Design the top of the robot's stand. It places the arm and the head phantom relative to each other. Datum is the arm's waist axis; x runs toward the head.

The timber frame below reaches from x = −250 to 780 and 220 mm to each side, with rails centred 173 mm to each side.

- Arm: foot 230 mm square, on four pads about 35 mm square. Four M8 bolts on a 190 mm square pass into bearers below, each at 1.3 kN. Two 6 mm dowels enter the foot by 9 mm, at x = 104, 104 to each side.
- Head phantom: four 30 mm columns, tapped M6, on a 156 mm square centred at x = 523.
- Service: a hatch of 96 x 64 mm, its length along x, centred 64.4 mm to the far side of the waist, must drop through.

Liquid gets spilt here. We make 30 stands a year.

Arm and head keep their distance only if one board carries both patterns, so all holes are routed in a single clamping. The board is 15 mm plywood, painted white so that spills wipe off.

It measures 1,038 x 448 mm, which overhangs the frame by 4 mm all round and hides its edges.

The arm's bolts pass through 9 mm holes and clamp the board between foot and bearers, so it works in compression only. At 1.3 kN a pad presses with little over 1 N/mm². Clearance holes can't place the arm, so two dowels do. Their holes are 5.9 mm, for a press fit through the full thickness.

The columns stand over four 6.6 mm holes and are screwed from below. These are clearance holes too, and leave the M6 screws 0.3 mm of play each way. The board places the head no closer than that, so the arm must be taught the head's position once the screws are tight, and again whenever they have been loosened. An opening of 102 x 70 mm lets the hatch drop with 3 mm to spare on each side. Ten countersunk screws, five along each side, hold the board to the rails.

The model, in CadQuery:

```python
"""Stand top. The origin is the middle of its underside: the arm's waist axis stands at x = -265, and +y is the far side."""

import math
import cadquery as cq

J2_X = 100  # shoulder axis from the middle of the mounting face
UPPER_ARM = 250
ELBOW_OFFSET = 130
FOREARM = 250
LEAN, RISE = math.radians(11), math.radians(6)  # the upper arm leans forward, the forearm rises; the flange looks straight down
HAND_X = J2_X + UPPER_ARM * math.sin(LEAN) - ELBOW_OFFSET * math.sin(RISE) + FOREARM * math.cos(RISE)
CLEAR = {3: 3.4, 4: 4.5, 5: 5.5, 6: 6.6, 8: 9, 10: 12}

BELT_PITCH = 3
J1_BELT = (89, 60, 30)  # teeth: belt, driven pulley, driver


def pitch_r(teeth):
    return teeth * BELT_PITCH / (2 * math.pi)


def span(belt):
    """The distance between the pulleys' axes, and the slant of the runs."""
    teeth, driven, driver = belt
    r1, r2, centres = pitch_r(driven), pitch_r(driver), teeth * BELT_PITCH / 3
    for _ in range(30):
        slant = math.asin((r1 - r2) / centres)
        centres = (teeth * BELT_PITCH - r1 * (math.pi + 2 * slant) - r2 * (math.pi - 2 * slant)) / (2 * math.cos(slant))
    return centres, slant


FOOT_PITCH = 190
FOOT_DOWELS, FOOT_DOWEL_D = [(FOOT_PITCH / 2 + 9, y * (FOOT_PITCH / 2 + 9)) for y in (1, -1)], 6
BELT_HATCH_Y = span(J1_BELT)[0]  # under the J1 motor, so that its belt is tightened with the arm on its stand
BELT_HATCH_SIZE = (96, 64, 6)
PROBE_X = -140
LEG = 70
PLY = 12
TOP_T = 15
OVERHANG = 4
WOOD_D = 5
STAND_X, STAND_Y = (-215, 745), 173  # the middles of the legs
STAND_MID, STAND_SIDE = sum(STAND_X) / 2, STAND_Y + LEG / 2
SKULL_X = round(HAND_X - PROBE_X)  # the head phantom stands under the probe
COLUMN_PITCH = 156

STAND_TOP_SCREWS = [(x, y) for y in (-STAND_Y, STAND_Y) for x in (-130, 0, 130, 400, 660)]

hatch_length, hatch_width, hatch_radius = (size + 6 for size in BELT_HATCH_SIZE)
hatch = (
    cq.Workplane("XY", origin=(-STAND_MID, BELT_HATCH_Y, 0))
    .rect(hatch_length, hatch_width)
    .extrude(TOP_T)
    .edges("|Z")
    .fillet(hatch_radius)
)

# a plywood board on z = 0, drilled from above, with the places measured from the waist axis
top = (
    cq.Workplane("XY")
    .rect(STAND_X[1] - STAND_X[0] + LEG + 2 * OVERHANG, 2 * (STAND_SIDE + PLY + OVERHANG))
    .extrude(TOP_T)
    .edges("|Z")
    .fillet(6)
    .copyWorkplane(cq.Workplane("XY", origin=(-STAND_MID, 0, TOP_T)))
    .pushPoints(STAND_TOP_SCREWS)
    .cskHole(WOOD_D + 0.5, 2 * (WOOD_D + 0.25), 90)
    .rarray(FOOT_PITCH, FOOT_PITCH, 2, 2)
    .hole(CLEAR[8])
    .pushPoints(FOOT_DOWELS)
    .hole(FOOT_DOWEL_D - 0.1)
    .center(SKULL_X, 0)
    .rarray(COLUMN_PITCH, COLUMN_PITCH, 2, 2)
    .hole(CLEAR[6])
    .cut(hatch)
)

result = top
```
